Each end of two lifting beams needs a bearing seat welded across it. The beams are S355 hollow section, 80 wide, 60 high and 5 in the wall, and the seat passes through both side walls at mid-height.

It holds two needle bearings of 40 mm outside diameter and 30 wide, pressed in, with a 4 mm wide seal of the same diameter outside each. The beam swings on a 30 mm pin between plates 90 mm apart, with a 1.75 mm thrust washer at each side and about 0.5 mm of end play in all.

Twisting of the arm puts up to 21 kN on one bearing, and the further apart the bearings sit, the less that is. The two pins of a beam must be parallel. Four per machine, 480 a year.

A plain sleeve does this, turned from tube in S355, the same steel as the beam it is welded into.

The length follows from the gap: 90 − 2 × 1.75 − 0.5 = 86 mm. It stands 3 mm proud of the beam on each side, which gives the weld a corner. Two bearings and two seals take 68 mm; the rest, but for half a millimetre at each end, lies in the middle, so the bearings sit as far apart as they can, 47 mm between centres.

The outside is 47.8 mm. The beam is 50 mm high inside, so the sleeve just passes between its top and bottom walls and keeps a 3.9 mm wall of its own once its bore is finished.

The bore must end at 39.98 mm for the press fit and runs straight through without shoulders, so it can be finished in the beam after welding has pulled it out of round. A sleeve turned to 39.98 mm at once would leave nothing for that, as honing only takes metal off. So the bore is turned to 39 mm, which leaves 0.98 mm on the diameter. After welding, both seats of a beam are bored in one clamping, which makes the pins parallel as honing alone would not, then given their 0.5 mm chamfers again and honed to 39.98 mm. The seats lie 1500 mm apart and the beam is longer than the shop's mill, so the boring must go to a boring mill with at least that much travel.

The part in FreeCAD (millimetres):

```python
"""Bar boss."""

import FreeCAD as App
import Part
from FreeCAD import Vector

EDGE_BREAK = 0.5
WELD_PLAY = 0.2  # on the diameter, between pieces that are plugged together and welded
BOSS_D, BOSS_L = 48, 86
NEEDLE_D = 40
BOSS_BORE = NEEDLE_D - 1  # as turned; bored and honed to 39.98, M7, in the beam after welding


def contour(section):
    """Radius and height round a turned section, given as (diameter, height) or (diameter, height, chamfer)."""
    spots, points = [Vector(d / 2, 0, z) for d, z, *_ in section], []
    for k, (spot, corner) in enumerate(zip(spots, section)):
        sides = (spots[k - 1], spots[(k + 1) % len(spots)])
        points += [spot + (side - spot).normalize() * corner[2] for side in sides] if len(corner) > 2 else [spot]
    return points


def half_section(section):
    points = contour(section)
    return Part.Face(Part.makePolygon(points + points[:1]))


def ring_section(outside, bore, low, high, chamfer=0):
    edge = (chamfer,) if chamfer else ()
    return [(bore, low, *edge), (outside, low, *edge), (outside, high, *edge), (bore, high, *edge)]


BAR_BOSS = ring_section(BOSS_D - WELD_PLAY, BOSS_BORE, 0, BOSS_L, EDGE_BREAK)

result = half_section(BAR_BOSS).revolve(Vector(0, 0, 0), Vector(0, 0, 1), 360)
Part.show(result)
```
